Two of these sit in the female half of a leak sensor's connector, which makes 10,000 a year. The signal is 5 V AC at under 1 mA, and technicians couple the joint by hand.

Measured from the floor of the insulator's rear cup, forward positive:
- Mating pin: 1.5 mm, round tip, reaching back to 8.45; it must enter the socket by about 4 mm and be gripped with 2 to 4 N a side.
- Seat: hole 2.77 mm, from 0 to 3, entered from behind; the socket must stop at 0.
- Room ahead: 2.77 mm narrowing to 2.56, closed at 12.8 by a wall with a 2 mm entry hole.
- Cup: 9.76 mm across at the floor; the two sockets stand 5.6 mm apart in it. Its mouth is at −11.5.
- Wire: 0.3 mm core, soldered 5 mm behind the mouth, then moulded in.
- −10 to 70 °C, damp.

At under a milliamp the surface matters most, so I plate with gold over a springy alloy, phosphor bronze. A headed blank is turned, drilled and slit, and its fingers are closed on a gauge pin.

The two fingers are 8.4 mm long, 2.4 mm outside and 1.7 mm inside, closed to a 1.2 mm throat. The pin spreads each by 0.15 mm. With an inertia of about 0.036 mm⁴ that gives 3 × 110,000 × 0.036 × 0.15 / 8.4³ = 3 N, at a strain of 3 × 0.15 × 0.42 / 8.4² = 0.27%. The tips end at 12.5, 0.3 mm short of the wall, so the pin enters by 4.05 mm; they press on it at the mouth.

A 2.8 mm seat presses into the hole up to a 3.9 mm collar, which still clears the cup's wall. The 2 mm stem runs back to −16.5 and ends in a 1.2 mm solder cup, slotted so that it vents and its fill shows.

CAD program (CadQuery, mm):

```python
"""Socket, with its fingers closed. Set throat to SOCKET_BORE for the blank, before they are closed."""

import math
import cadquery as cq

TAIL_Z = -5
FEMALE_CUP_Z = 6.5
PIN_D = 1.5
SHANK_D, SHANK_L, SHANK_LEAD = 2.8, 3, 0.9  # press seat
STOP_D, STOP_L = 3.9, 0.8
STEM_D, STEM_ROOT = 2, 0.2
LUG_Z = TAIL_Z - 5  # the stems' ends, in the connector's frame
LUG_BORE, LUG_DEPTH, LUG_SLOT = 1.2, 3.5, (0.6, 2.5)  # solder cup, slotted so that it vents and its fill shows
SOCKET_D, SOCKET_L, SOCKET_LEAD = 2.4, 12.5, 0.15
SOCKET_BORE, SOCKET_THROAT = PIN_D + 0.2, PIN_D - 0.3  # two fingers, closed at their tips, press on the pin with 3 N each
SLIT_W, SLIT_L = 0.8, 8.4


def stem_outline(cup_z):
    """What pin and socket share, as radius and level: stem, stop collar and press seat."""
    return [(STEM_D / 2, LUG_Z - cup_z), (STEM_D / 2, -STOP_L - STEM_ROOT), (STEM_D / 2 + STEM_ROOT, -STOP_L), (STOP_D / 2, -STOP_L),
            (STOP_D / 2, 0), (SHANK_D / 2, 0), (SHANK_D / 2, SHANK_L)]


def stem(cup_z, front_d):
    """A contact up to the cone that leads its seat in, with the solder cup full."""
    return (
        cq.Workplane("XZ")
        .polyline([(0, LUG_Z - cup_z), *stem_outline(cup_z), (front_d / 2, SHANK_L + SHANK_LEAD), (0, SHANK_L + SHANK_LEAD)])
        .close()
        .revolve(360, (0, 0, 0), (0, 1, 0))
    )


def solder_cup(cup_z):
    end = cq.Workplane("XY", origin=(0, 0, LUG_Z - cup_z))
    slot = end.box(2 * STEM_D, *LUG_SLOT, centered=(True, True, False))
    return end.circle(LUG_BORE / 2).extrude(LUG_DEPTH).union(slot)


throat = SOCKET_THROAT

rear, cup = stem(FEMALE_CUP_Z, SOCKET_D), solder_cup(FEMALE_CUP_Z)
root, r, closed = SOCKET_L - SLIT_L, SOCKET_BORE / 2, (SOCKET_BORE - throat) / 2

# a finger's section: the tube's wall on one side of the slit
y = SLIT_W / 2
x_in, x_out = math.sqrt(r**2 - y**2), math.sqrt((SOCKET_D / 2) ** 2 - y**2)
section = (
    cq.Workplane("XY", origin=(0, 0, root))
    .moveTo(x_in, y)
    .lineTo(x_out, y)
    .threePointArc((0, SOCKET_D / 2), (-x_out, y))
    .lineTo(-x_in, y)
    .threePointArc((0, r), (x_in, y))
    .close()
)
lead_in = cq.Solid.makeCone(
    r + SOCKET_LEAD, 0, 0.6 * (r + SOCKET_LEAD), cq.Vector(0, -closed, SOCKET_L), cq.Vector(0, 0, -1)
)
finger = cq.Workplane(
    obj=cq.Solid.extrudeLinear(cq.Face.makeFromWires(section.val()), cq.Vector(0, -closed, SLIT_L))
).cut(cq.Workplane(obj=lead_in))

drill_point = cq.Solid.makeCone(r, 0, 0.6 * r, cq.Vector(0, 0, root), cq.Vector(0, 0, -1))  # the drill's point
socket = (
    cq.Workplane("XY")
    .circle(SOCKET_D / 2)
    .extrude(root)
    .union(rear)
    .cut(cq.Workplane(obj=drill_point))
    .union(finger)
    .union(finger.rotate((0, 0, 0), (0, 0, 1), 180))
    .cut(cup)
)

result = socket
```
